A thumb-sized diaphragm pump needs a frame that clamps its diaphragm and holds the motor square above it. Datum: centre of the frame's underside, z up.

- Diaphragm below: 15.4 mm across, rim 0.8 mm thick, to be squeezed by a fifth; the middle 12 mm must move freely.
- Below that, a valve plate of 20 × 22 mm (x by y). Four M2 screws on 11 × 16.4 mm hold the stack.
- Motor: 15 mm across, axis along x at z 9.5, front face at x = 10. It has a 6 mm centring boss and two M2 threads, 10 mm apart across y.
- The crank's hub begins at x = 7.5; a rod runs down the middle to the diaphragm.
- The crank pulls with 5 N at 5,000 rpm.
- Dry, inside a sealed case. 200 a year.

Motor height sets the stroke's position over the valve plate, so clamp and motor mount are one piece, milled from 6061. It is an L: a 2 mm flange with a 2 mm wall at one end.

The flange copies the valve plate's 20 × 22 mm. Its underside has a recess 15.8 mm across and 0.64 mm deep. When the screws bring metal down on the plate, the 0.8 mm rim is squeezed by a fifth, whatever the torque. A 12 mm hole frees the diaphragm's middle and lets the rod through. The rubber bends over the hole's lower edge, in the recess, 5,000 times a minute, and a sharp edge would cut it through there. So this edge has a smooth 0.3 mm radius, which leaves 1.4 mm of the rim clamped flat all round.

The wall runs from x = 8 to 10, which leaves 0.5 mm to the hub. It is as wide as the motor, 15 mm, and rises 2 mm above the 6 mm boss hole. The boss centres the motor and two 2.2 mm holes take its screws. Against 5 N such a wall is ample.

The flange, wall and recess are cut while the piece is held on a carrier, which then comes off.

The part in CadQuery (millimetres):

```python
"""Crankcase."""

import cadquery as cq

CLEARANCE = {2: 2.2, 4: 4.5, 5: 5.5, 6: 6.6, 8: 8.5}
HEAD_L = 20
HEAD_W = 22
HEAD_R = 2.5
HEAD_Z = 13
HEAD_PITCH = (11, 16.4)
VALVE_PLATE_T = 2.5
FLANGE_T = 2
MOTOR_WALL = 2
CHAMBER_D = 12
DIAPHRAGM_D = 15.4
DIAPHRAGM_T = 0.8
MOTOR_Z = 25
MOTOR_D = 15
MOTOR_BOSS_D = 6
MOTOR_PITCH = 10
DIAPHRAGM_Z = HEAD_Z + VALVE_PLATE_T

CLAMP_D, CLAMP_DEPTH = DIAPHRAGM_D + 0.4, 0.8 * DIAPHRAGM_T
CLAMP_EDGE_R = 0.3  # the diaphragm bends over this edge: leave it smooth
MOTOR_WALL_H = MOTOR_Z - DIAPHRAGM_Z + MOTOR_BOSS_D / 2 + 2

clamp_edge = cq.selectors.BoxSelector(
    (-CLAMP_D / 2 + 0.5, -CLAMP_D / 2 + 0.5, CLAMP_DEPTH - 0.1),
    (CLAMP_D / 2 - 0.5, CLAMP_D / 2 - 0.5, CLAMP_DEPTH + 0.1),
    boundingbox=True,
)

flange = (
    cq.Workplane("XY")
    .rect(HEAD_L, HEAD_W)
    .extrude(FLANGE_T)
    .edges("|Z")
    .fillet(HEAD_R)
    .faces("<Z")
    .workplane(origin=(0, 0, 0))
    .cboreHole(CHAMBER_D, CLAMP_D, CLAMP_DEPTH)
    .edges(clamp_edge)
    .fillet(CLAMP_EDGE_R)
    .faces("<Z")
    .workplane(origin=(0, 0, 0))
    .rarray(*HEAD_PITCH, 2, 2)
    .hole(CLEARANCE[2])
)

motor_wall = (
    cq.Workplane("XY")
    .center((HEAD_L - MOTOR_WALL) / 2, 0)
    .rect(MOTOR_WALL, MOTOR_D)
    .extrude(MOTOR_WALL_H)
    .edges("|Z")
    .fillet(0.3)
)

motor_holes = (
    cq.Workplane("YZ", origin=(HEAD_L / 2, 0, MOTOR_Z - DIAPHRAGM_Z))
    .circle(MOTOR_BOSS_D / 2)
    .pushPoints([(-MOTOR_PITCH / 2, 0), (MOTOR_PITCH / 2, 0)])
    .circle(CLEARANCE[2] / 2)
    .extrude(-MOTOR_WALL)
)

result = flange.union(motor_wall).cut(motor_holes)
```
